The return spring of a struck ram is long and thin and will buckle unless something keeps it straight. Design the guide that stands inside it.

Heights are from the housing floor, on the ram's axis. The spring is 9.3 mm outside, of 1 mm wire, and pushes with up to 31 N. Its upper part sits in a 10 mm bore in the ram, 90 mm deep. The ram's lower end is 72 mm above the floor at rest and 5 mm above it at full stroke. Below the floor is a recess 11.2 mm square and 2 mm deep for the guide to stand in. A blade runs past, its near face 7.9 mm from the axis. The guide is dropped in from above through a 19 mm square tube.

Volume is 4,000 a year, in a dry, dusty tool.

The length follows from the ram's two positions. At rest the bore starts 72 mm up, so a shorter rod would leave a stretch of spring with no support inside or out. At full stroke the bore's end comes down to 95 mm. I make the rod 80 mm, which overlaps the bore by 8 mm at rest and stays 15 mm clear at the bottom.

The spring is 7.3 mm inside, so a 6 mm rod leaves 0.65 mm a side. The tip is rounded to lead the spring on.

The foot is 2 mm thick and 11 mm square, with its corners rounded to a 15 mm circle. It fills the recess, ends flush with the floor, carries the spring's end coil and stays 2.4 mm clear of the blade.

A rod with one flat head is a cold-heading job: C10C steel wire, headed and zinc plated, with no turning.

CAD program (CadQuery, mm):

```python
"""Spring guide."""

import cadquery as cq

GUIDE_D, GUIDE_L, GUIDE_HEAD_D, GUIDE_FOOT, GUIDE_FOOT_T = 6, 80, 15, 11, 2

guide = (
    cq.Workplane("XY")
    .circle(GUIDE_HEAD_D / 2)
    .extrude(-GUIDE_FOOT_T)
    .union(cq.Workplane("XY").circle(GUIDE_D / 2).extrude(GUIDE_L))
)
guide = guide.edges(cq.selectors.RadiusNthSelector(0)).edges("<Z").fillet(0.3)
guide = guide.faces(">Z").edges().fillet(1)
guide = guide.edges(cq.selectors.RadiusNthSelector(-1)).fillet(0.5)
guide = guide.intersect(cq.Workplane("XY").box(GUIDE_FOOT, GUIDE_FOOT, 3 * GUIDE_L))

result = guide
```
